Two walls of an outdoor equipment box have a service opening. Each needs a cover that a technician takes off with one hand tool.

From the middle of the opening:
- The opening is 420 x 240 mm, in a 2 mm wall.
- Ten captive M5 threads surround it: at the corners of a 448 x 268 mm rectangle, at x = +/-74.7 mm on its long sides, and in the middle of its short sides. Their heads are 10 mm across and stand 1 mm off the wall.
- An 8 mm wide foam strip, 1.5 mm thick, runs round the opening.
- A frame rail lies 150 mm below the middle. The frame's face is 10.9 mm outside the wall; nothing may stand beyond it.

Rain and hose spray; no load but the seal's. We need 40 a year.

The seal's pressure is the only load, and the screws are at most 149 mm apart, so a flat sheet stays straight enough. I laser cut it from 2 mm 5052 and powder coat it; no bend is needed.

It measures 468 x 288 mm. That puts its edge 10 mm outside the screws, covers the 10 mm thread heads, and leaves 6 mm to the rail below. The corners have a 6 mm radius, and the edges are broken before coating because hands meet them.

Ten 5.5 mm holes match the threads. The cover comes to rest on their heads, so the foam is squeezed from 1.5 to 1 mm however hard the screws are turned. With button-head screws the whole stands 5.8 mm off the wall, well inside the frame's face.

CAD program (OpenSCAD, mm):

```openscad
// Service cover.

$fn = 96;

PANEL_T = 2;
SERVICE = [420, 240];  // an opening in the left and in the rear wall
SERVICE_RIM = 14;
RIVET_NUT = [7, 18, 10, 1];  // its nuts' body, length, head and head's thickness
CLEAR_5 = 5.5;
SIDES = [-1, 1];
CORNER_R = 6;
eps = 0.01;

function grown(size, margin) = [size[0] + 2 * margin, size[1] + 2 * margin];

function corners(a, b) = [for (x = SIDES, y = SIDES) [x * a / 2, y * b / 2]];

// Ten screws round a rectangle.
function cover_spots(size) = concat(
    corners(size[0], size[1]),
    corners(size[0] / 3, size[1]),
    [for (side = SIDES) [side * size[0] / 2, 0]]
);

SERVICE_SPOTS = cover_spots(grown(SERVICE, SERVICE_RIM));
size = grown(SERVICE, SERVICE_RIM + RIVET_NUT[2]);

module rectangle_rounded(size, r) {
    offset(r = r)
        square([size[0] - 2 * r, size[1] - 2 * r], center = true);
}

difference() {
    linear_extrude(height = PANEL_T)
        rectangle_rounded(size, CORNER_R);

    for (spot = SERVICE_SPOTS)
        translate([spot[0], spot[1], -eps])
            cylinder(d = CLEAR_5, h = PANEL_T + 2 * eps);
}
```
